Closes the rear of a 40 mm pneumatic cylinder, feeds it with air and carries its mounting. Depths run from the mounting face toward the barrel.

- Mounting: boss 35 d11, 5.5 mm long.
- Barrel: starts at 23.5 mm; bore 40 mm.
- Four M6 screws on a 40 mm square: 8.3 mm necks; heads 11 mm across and 7.3 mm high, bearing at 7.5 mm with 5.8 kN each.
- Piston stops at 36.5 mm; its 20 mm cushion boss reaches in to 9.5 mm.
- Floating cushion seal: 31 mm across, 4.8 mm high, needs 0.7 mm of float.
- Buffer disc over it: 36.4 mm across, 2.5 mm thick, with a 37.4 mm snap bead.
- One side face takes a G1/4 port with 12 mm of full thread, and an M5 x 0.5 needle that throttles the cushion's air, under an M10 x 0.5 retainer.
- 12 bar, and up to 16 bar in the cushion; within 60 x 60 mm; 10,000 a year.

The many pockets and bosses, at 10,000 a year, point to die casting in A380. Fits, seats and threads are then machined.

The body is 53.5 mm square. Open corner notches, 7.5 mm deep, take the screw heads. Pockets 18.5 mm deep in the three arms without a port, joined by a channel round the hub, keep the casting's walls thin. The port face is formed by a slide, so it needs no draft.

A 39.95 mm spigot centres the cap in the barrel. Its O-ring groove is 36.8 mm across, which squeezes a 2 mm cord by 20%. The cushion seal's recess is 5.5 mm deep and gives the 0.7 mm of float. A cast moat round the seal's seat leads the trapped air to a 1.8 mm bypass and on to the needle.

The throat is 22.5 mm wide, 1.25 mm clear of the cushion boss all round. It ends in a cast sump, with 3 mm of metal between its floor and the dish in the mounting boss.

The part in CadQuery (millimetres):

```python
"""Rear cap."""

import math
import cadquery as cq

BORE = 40
SCREW_SQUARE = 40
BREAK, SMALL_BREAK = 0.3, 0.2  # broken edges
LEAD_ANGLE = 20  # lead-in for seals
DRILL_POINT, CARBIDE_POINT = 118, 140
CAP_LENGTH = 23.5
CAP_SQUARE, CORNER_RADIUS = 53.5, 6
FLAT_WIDTH = 39
FLAT_STEP = 0.25  # the flats stand proud of the rounded corners
NOTCH_DEPTH = 7.5
NOTCH_RADIUS = 7.3
CAST_FILLET = 0.8
PORT_NOTCH_FILLET = 4  # leaves metal round the port's thread
HEAD_SEAT_D = 11.8  # clears that fillet round the screw head
BOSS_D = 34.85  # centring boss, 35 d11 for the 35 H11 bore of a mounting
REAR_BOSS = 5.5
BOSS_CHAMFER = 0.8
BLIND_D, BLIND_PITCH, BLIND_OUT = 3.5, 21, 23  # pairs of cored holes in the inner face
BLIND_DEPTH = 2.5
DRAFT, CORE_DRAFT, SHALLOW_DRAFT = 1, 2.5, 6  # die-casting draft
REAR = 1
POCKET_WIDTH, POCKET_IN, POCKET_OUT, POCKET_DEPTH, POCKET_CORNER = 20, 18.5, 24, 18.5, 1.5
CHANNEL_RADIUS, CHANNEL_WIDTH, CHANNEL_DEPTH, HUB_DRAFT = 20.3, 4.2, 17.5, 2.2
CHANNEL_PORT_END, CHANNEL_NEEDLE_END, CHANNEL_STEP = -53, 50, 17  # degrees from the middle of the port face toward the needle
CHANNEL_STEP_DEPTH = 9  # beside the needle; the channel's round ends leave 3 of metal about the port's thread
MOAT_IN, MOAT_OUT, MOAT_DEPTH, MOAT_DRAFT, MOAT_FILLET = 13.2, 15.3, 5.5, 4, 0.6  # cored round the cushion seal's seat; the bypass starts in it
REAR_DISH_D, REAR_DISH_DEPTH = 30, 5
SCREW_HOLE_D = 8.8
SPIGOT_D, SPIGOT_LENGTH, SPIGOT_LEAD = 39.95, 11.5, 1  # 40 f8: it centres the cap in the barrel's bore
CAP_GROOVE_D, CAP_GROOVE_WIDTH, CAP_GROOVE_AT = 36.8, 2.7, 3.5
DISC_SEAT_D, DISC_SEAT_DEPTH, DISC_GROOVE_D, DISC_GROOVE_WIDTH = 36.4, 2.5, 37.5, 1.3
RECESS_D, RECESS_DEPTH = 31.5, 5.5  # the cushion seal floats in it
THROAT_D, THROAT_END = 22.5, 5.5  # the cushion boss enters it; it reaches past the port's core hole
SUMP_D, SUMP_FLOOR = 20.2, 2.5  # cast end of the rear throat
SPIGOT_END = CAP_LENGTH + SPIGOT_LENGTH
DISC_FLOOR = SPIGOT_END - DISC_SEAT_DEPTH
RECESS_FLOOR = DISC_FLOOR - RECESS_DEPTH
PORT_AT, PORT_OFF = 11.5, 5
PORT_THREAD = 13.157
PORT_CORE = 11.8
PORT_MOUTH_D, PORT_MOUTH_DEPTH = 13.5, 1
PORT_FULL_THREAD, PORT_TAP_LEAD = 12, 2  # below the mouth; a bottoming tap's lead is 1.5 pitches
PORT_THREAD_DEPTH = PORT_MOUTH_DEPTH + PORT_FULL_THREAD + PORT_TAP_LEAD
PORT_CORE_DEPTH = PORT_THREAD_DEPTH + 2.1  # the core hole opens into the throat
NEEDLE_AT, NEEDLE_OFF = 16.5, 8.5
NEEDLE_MOUTH_D = 10.8  # countersunk
RETAINER_THREAD = 10
RETAINER_TAP_DEPTH = 4.35
RETAINER_SEAT_D, RETAINER_SEAT_DEPTH = 9.5, 5.1
GLAND_D = 7.6
NEEDLE_THREAD = 5
NEEDLE_TAP_DEPTH = 15.2
NEEDLE_CORE, NEEDLE_CORE_DEPTH = 4.5, 16
SEAT_D, SEAT_DRILL_DEPTH = 2, 21  # reamed
BYPASS_D, BYPASS_RADIUS = 1.8, (MOAT_IN + MOAT_OUT) / 2
BYPASS_Y = -math.sqrt(BYPASS_RADIUS**2 - NEEDLE_OFF**2)
NEEDLE_TRAVEL = 1.5  # from shut to the retainer; it stands half open
COLLAR = 3
RETAINER_RECESS = 0.8
NEEDLE_STOP = RETAINER_SEAT_DEPTH - RETAINER_RECESS
GLAND_DEPTH = NEEDLE_STOP + NEEDLE_TRAVEL + COLLAR  # the collar lands on this floor just as the cone shuts, and keeps the screwdriver's force off the seat
CORNERS = [(i * SCREW_SQUARE / 2, j * SCREW_SQUARE / 2) for i, j in ((1, 1), (-1, 1), (-1, -1), (1, -1))]


def rise(length, angle):
    return length * math.tan(math.radians(angle))


def point_length(d, point=DRILL_POINT):
    """The height of a drill's cone."""
    return rise(d / 2, 90 - point / 2)


def turned(outline, plane="XZ", origin=(0, 0, 0)):
    """A round piece from its half section, revolved about the plane's vertical axis."""
    return cq.Workplane(plane, origin=origin).polyline(outline).close().revolve(360, (0, 0, 0), (0, 1, 0))


def groove(root_d, outer_d, start, width):
    return turned([(root_d / 2, start), (outer_d / 2, start), (outer_d / 2, start + width), (root_d / 2, start + width)])


def drilled(d, depth, point=DRILL_POINT):
    """The end of a drilled hole's outline."""
    return [(d / 2, depth), (0, depth + point_length(d, point))]


def corner_notch(x, y, floor_fillet):
    """The room for a screw head: open to both sides and to the mounting face."""
    size = 4 * NOTCH_RADIUS
    shift = size / 2 - NOTCH_RADIUS
    straight = size - 2 * NOTCH_RADIUS
    return (
        cq.Workplane("XY", origin=(x + math.copysign(shift, x), y + math.copysign(shift, y), -NOTCH_DEPTH))
        .rect(straight, straight)
        .offset2D(NOTCH_RADIUS + rise(2 * NOTCH_DEPTH, CORE_DRAFT))
        .extrude(2 * NOTCH_DEPTH, taper=CORE_DRAFT)
        .faces(">Z")
        .edges()
        .fillet(floor_fillet)
    )


def cored_pocket():
    """The pocket in one arm of the mounting face; it keeps the casting's walls thin."""
    hub = turned([(0, -1), (POCKET_IN, -1), (POCKET_IN + rise(POCKET_DEPTH + 1, HUB_DRAFT), POCKET_DEPTH), (0, POCKET_DEPTH)])
    return (
        cq.Workplane("XY", origin=(0, -POCKET_OUT / 2, -1))
        .rect(POCKET_WIDTH, POCKET_OUT)
        .extrude(POCKET_DEPTH + 1, taper=CORE_DRAFT)
        .cut(hub)
        .edges("not <Z")
        .fillet(POCKET_CORNER)
    )


def polar(radius, angle, ahead=0):
    """A point at an angle round Z, moved ahead along the tangent."""
    a = math.radians(angle)
    return radius * math.cos(a) - ahead * math.sin(a), radius * math.sin(a) + ahead * math.cos(a)


def cored_arc(hand, start, end, depth):
    """A round-ended core beside the hub. Its angles count from the middle of the port face toward the needle."""
    first = min(hand * start, hand * end) - 90
    last = first + end - start
    middle = (first + last) / 2
    half = CHANNEL_WIDTH / 2
    inner, outer = CHANNEL_RADIUS - half, CHANNEL_RADIUS + half
    return (
        cq.Workplane("XY", origin=(0, 0, -1))
        .moveTo(*polar(outer, first))
        .threePointArc(polar(outer, middle), polar(outer, last))
        .threePointArc(polar(CHANNEL_RADIUS, last, half), polar(inner, last))
        .threePointArc(polar(inner, middle), polar(inner, first))
        .threePointArc(polar(CHANNEL_RADIUS, first, -half), polar(outer, first))
        .close()
        .extrude(depth + 1, taper=CORE_DRAFT)
        .faces(">Z")
        .edges()
        .fillet(CAST_FILLET)
    )


def cored_channel(hand):
    """Runs round the hub behind the screw heads and joins the pockets. It leaves a boss for the port and a lower one for the needle."""
    deep = cored_arc(hand, CHANNEL_NEEDLE_END, 360 + CHANNEL_PORT_END, CHANNEL_DEPTH)
    shallow = cored_arc(hand, CHANNEL_STEP, 90, CHANNEL_STEP_DEPTH)
    return deep.union(shallow)


def cap_block(hand):
    """The square body as it is cast. The port face is formed by a slide and has no draft."""
    straight = CAP_SQUARE - 2 * FLAT_STEP - 2 * CORNER_RADIUS
    inner_face = (0, 0, CAP_LENGTH)
    block = (
        cq.Workplane("XY", origin=inner_face)
        .rect(straight, straight)
        .offset2D(CORNER_RADIUS)
        .extrude(-CAP_LENGTH, taper=DRAFT)
    )
    side_flats = cq.Workplane("XY", origin=inner_face).rect(CAP_SQUARE, FLAT_WIDTH).extrude(-CAP_LENGTH, taper=DRAFT)
    port_flats = (
        cq.Workplane("XY", origin=(0, -1, CAP_LENGTH))
        .rect(FLAT_WIDTH, CAP_SQUARE + 2)
        .extrude(-CAP_LENGTH, taper=DRAFT)
    )
    slide = (
        cq.Workplane("XZ", origin=(0, -CAP_SQUARE / 2, 0))
        .rect(2 * CAP_SQUARE, 4 * CAP_LENGTH)
        .extrude(CAP_SQUARE)
    )
    block = block.union(side_flats).union(port_flats).cut(slide)

    for x, y in CORNERS:
        block = block.cut(corner_notch(x, y, PORT_NOTCH_FILLET if x * hand < 0 and y < 0 else CAST_FILLET))
    head_seat = (
        cq.Workplane("XY", origin=(-hand * SCREW_SQUARE / 2, -SCREW_SQUARE / 2, 0))
        .circle(HEAD_SEAT_D / 2 + rise(NOTCH_DEPTH, SHALLOW_DRAFT))
        .extrude(NOTCH_DEPTH, taper=SHALLOW_DRAFT)
    )
    block = block.cut(head_seat)

    pocket = cored_pocket()
    for angle in (90, 180, 270):
        block = block.cut(pocket.rotate((0, 0, 0), (0, 0, 1), angle))
    block = block.cut(cored_channel(hand))

    blind_holes = (
        cq.Workplane("XY", origin=inner_face)
        .rarray(2 * BLIND_OUT, BLIND_PITCH, 2, 2)
        .circle(BLIND_D / 2)
        .extrude(-BLIND_DEPTH, taper=SHALLOW_DRAFT)
    )
    return block.cut(blind_holes)


def boss_outline(length):
    """From the boss's face to the mounting face."""
    return [(BOSS_D / 2 - BOSS_CHAMFER, -length), (BOSS_D / 2, BOSS_CHAMFER - length), (BOSS_D / 2, 0)]


SPIGOT_OUTLINE = [(SPIGOT_D / 2 - rise(SPIGOT_LEAD, LEAD_ANGLE), SPIGOT_END), (SPIGOT_D / 2, SPIGOT_END - SPIGOT_LEAD), (SPIGOT_D / 2, CAP_LENGTH)]
CUSHION_BORE = [(DISC_SEAT_D / 2 + BREAK, SPIGOT_END), (DISC_SEAT_D / 2, SPIGOT_END - BREAK), (DISC_SEAT_D / 2, DISC_FLOOR), (RECESS_D / 2, DISC_FLOOR),
                (RECESS_D / 2, RECESS_FLOOR), (THROAT_D / 2, RECESS_FLOOR), (THROAT_D / 2, THROAT_END)]
MOAT = [(MOAT_IN, RECESS_FLOOR), (MOAT_IN + rise(MOAT_DEPTH, MOAT_DRAFT), RECESS_FLOOR - MOAT_DEPTH),
        (MOAT_OUT - rise(MOAT_DEPTH, MOAT_DRAFT), RECESS_FLOOR - MOAT_DEPTH), (MOAT_OUT, RECESS_FLOOR)]
SUMP = [(SUMP_D / 2, THROAT_END), (SUMP_D / 2 - rise(THROAT_END - SUMP_FLOOR, SHALLOW_DRAFT), SUMP_FLOOR), (0, SUMP_FLOOR)]
REAR_DISH = [(REAR_DISH_D / 2, -REAR_BOSS), (REAR_DISH_D / 2 - rise(REAR_DISH_DEPTH, SHALLOW_DRAFT), REAR_DISH_DEPTH - REAR_BOSS),
             (0, REAR_DISH_DEPTH - REAR_BOSS)]
PORT_HOLE = [(0, 0), (PORT_MOUTH_D / 2, 0), (PORT_MOUTH_D / 2, PORT_MOUTH_DEPTH), (PORT_THREAD / 2, PORT_MOUTH_DEPTH), (PORT_THREAD / 2, PORT_THREAD_DEPTH),
             (PORT_CORE / 2, PORT_THREAD_DEPTH), *drilled(PORT_CORE, PORT_CORE_DEPTH, CARBIDE_POINT)]
SEAT_DEPTH = NEEDLE_CORE_DEPTH + point_length(NEEDLE_CORE - SEAT_D, CARBIDE_POINT)
NEEDLE_HOLE = [(0, 0), (NEEDLE_MOUTH_D / 2, 0), (RETAINER_THREAD / 2, (NEEDLE_MOUTH_D - RETAINER_THREAD) / 2), (RETAINER_THREAD / 2, RETAINER_TAP_DEPTH),
               (RETAINER_SEAT_D / 2, RETAINER_TAP_DEPTH), (RETAINER_SEAT_D / 2, RETAINER_SEAT_DEPTH), (GLAND_D / 2 + SMALL_BREAK, RETAINER_SEAT_DEPTH),
               (GLAND_D / 2, RETAINER_SEAT_DEPTH + rise(SMALL_BREAK, 60)), (GLAND_D / 2, GLAND_DEPTH),
               (NEEDLE_THREAD / 2, GLAND_DEPTH), (NEEDLE_THREAD / 2, NEEDLE_TAP_DEPTH), (NEEDLE_CORE / 2, NEEDLE_TAP_DEPTH),
               (NEEDLE_CORE / 2, NEEDLE_CORE_DEPTH), (SEAT_D / 2, SEAT_DEPTH), *drilled(SEAT_D, SEAT_DRILL_DEPTH)]


def port_place(hand):
    """On the port face."""
    return (-hand * PORT_OFF, -CAP_SQUARE / 2, PORT_AT)


def needle_place(hand):
    return (hand * NEEDLE_OFF, -CAP_SQUARE / 2, NEEDLE_AT)


def cap(hand, boss):
    """All of the cap but its sump and the dish in its boss."""
    screw_holes = (
        cq.Workplane("XY", origin=(0, 0, CAP_LENGTH))
        .pushPoints(CORNERS)
        .circle(SCREW_HOLE_D / 2)
        .extrude(-(CAP_LENGTH - NOTCH_DEPTH + 1))
    )
    bypass = (
        cq.Workplane("XY", origin=(hand * NEEDLE_OFF, BYPASS_Y, NEEDLE_AT))
        .circle(BYPASS_D / 2)
        .extrude(DISC_FLOOR - NEEDLE_AT)
    )
    return (
        cap_block(hand)
        .union(turned([(0, -boss), *boss_outline(boss), (0, 0)]))
        .union(turned([(0, SPIGOT_END), *SPIGOT_OUTLINE, (0, CAP_LENGTH)]))
        .cut(groove(CAP_GROOVE_D, BORE, CAP_LENGTH + CAP_GROOVE_AT, CAP_GROOVE_WIDTH))
        .cut(turned([(0, SPIGOT_END), *CUSHION_BORE, (0, THROAT_END)]))
        .cut(groove(RECESS_D, DISC_GROOVE_D, DISC_FLOOR, DISC_GROOVE_WIDTH))
        .cut(turned(MOAT).faces("<Z").edges().fillet(MOAT_FILLET))
        .cut(screw_holes)
        .cut(turned(PORT_HOLE, "XY", port_place(hand)))
        .cut(turned(NEEDLE_HOLE, "XY", needle_place(hand)))
        .cut(bypass)
    )


body = cap(REAR, REAR_BOSS)
sump = turned([(0, THROAT_END), *SUMP]).faces("<Z").edges().fillet(CAST_FILLET)
rear_dish = turned([(0, -REAR_BOSS), *REAR_DISH]).faces(">Z").edges().fillet(CAST_FILLET)

result = body.cut(sump).cut(rear_dish)
```
